- Insulates the spine of a copper comb that runs bare beneath a row of breakers at 230 V.
- Datum: the spine's upper edge. The spine is 188 mm long, 10 mm high and 2 mm thick. Eleven fingers, 8 mm wide, rise from its upper edge at 18 mm pitch, ten into the breakers and the last into the residual current device beside them.
- The breakers' undersides are 2 mm above that edge.
- Pushed on by hand from below before the comb is fitted; must then hold by itself while the comb is lifted into place.
- An electrician's finger must not touch the spine, at its ends either.
- Must self-extinguish; the copper runs warm.
- 50,000 a year.

A channel with one section from end to end can be extruded and sawn, with no mould. Polycarbonate of V0 grade insulates, stands the copper's warmth and springs enough to grip.

The walls are 1.2 mm and stand 0.3 mm off the copper. Near the mouth each lip swells 0.2 mm past the copper's face, so the pair pinches the 2 mm spine. The mouth flares to 2.8 mm, which guides the spine in.

The lips run 1.5 mm past the spine's edge, over the roots of the fingers, and stop 0.5 mm below the breakers. At 198 mm the shield overhangs the comb by 5 mm at each end. The ends are open, but the gap there is at most 2.8 mm wide, too narrow for a finger.

The model, in OpenSCAD:

```openscad
// Busbar shield.

$fn = 96;

MODULE = 18;
BREAKERS = 10;
COMB_T = 2;
SPINE = 10;
FINGER_W = 8;
FINGERS = BREAKERS + 1;
COMB_L = MODULE * (FINGERS - 1) + FINGER_W;
SHIELD_L = COMB_L + 10;
SHIELD_WALL = 1.2;
SHIELD_HALF = [
    [-SPINE - SHIELD_WALL, -SHIELD_WALL - 0.3],
    [1.5, -SHIELD_WALL - 0.3],
    [1.5, -0.4],
    [-1, 0.2],
    [-2, 0.2],
    [-3, -0.3],
    [-SPINE, -0.3]
];
SHIELD_SECTION = concat(
    SHIELD_HALF,
    [for (i = [len(SHIELD_HALF) - 1 : -1 : 0]) [SHIELD_HALF[i][0], COMB_T - SHIELD_HALF[i][1]]]
);

module busbar_shield() {
    rotate([90, 0, 90])
        linear_extrude(height = SHIELD_L, center = true)
            polygon(SHIELD_SECTION);
}

busbar_shield();
```
